- Seals a screwed service hatch on a crawler's deck against 3 m of sewage with traces of oil and grease.
- Datum: the hatch's middle.
- Hatch: 100 x 40. A lip of 84 x 30, corners 10.5, seats on the deck and leaves a gap of 1.6 round it.
- Four M3 screws pass at (±45, ±15).
- The deck is flat and machined; the lift's links begin at x ±63.5.
- Loosened now and then, and put back by hand.
- 60 a year, and spares.

The gap is fixed at 1.6 mm by the lip, so the sheet's thickness decides the squeeze: 2 mm gives 0.4 mm, or 20 %. Soft NBR of 40 Shore A closes at that without much screw force, and stands oil and grease.

It is cut flat by laser, which needs no die for so few.

The opening is 84.6 x 30.6 mm, 0.3 mm clear of the lip all round, so that rubber is never trapped under the metal seat. The screws pass through 3.4 mm holes, with at least 4.6 mm of rubber between them and the opening; that strip keeps water in the screw holes out of the hull.

Outside it measures 108 x 54 mm with 4 mm corners, and stands out beyond the hatch on every side.

The model, in CadQuery:

```python
"""Hatch gasket."""

import cadquery as cq

SIDES = (-1, 1)
CLEAR = {2: 2.4, 3: 3.4, 4: 4.5, 5: 5.5, 6: 6.6}
CORNER = 8.5  # of the deck's opening under the hatch
GASKET_T = 2
LIP_PLAY = 0.3
HATCH_W = 100
HATCH_L = 40
HATCH_OPENING, HATCH_LIP = (80, 26), 2
HATCH_SCREWS = [(a * 45, b * 15) for a in SIDES for b in SIDES]


def panel(width, height, radius, grow=0):
    """A rounded rectangle, as thick as the gasket."""
    return (
        cq.Workplane("XY")
        .rect(width + 2 * grow, height + 2 * grow)
        .extrude(GASKET_T)
        .edges("|Z")
        .fillet(radius + grow)
    )


gasket = (
    panel(HATCH_W + 8, HATCH_L + 14, 4)
    .cut(panel(*HATCH_OPENING, CORNER, HATCH_LIP + LIP_PLAY))
    .faces(">Z")
    .workplane(origin=(0, 0, GASKET_T))
    .pushPoints(HATCH_SCREWS)
    .hole(CLEAR[3])
)

result = gasket
```
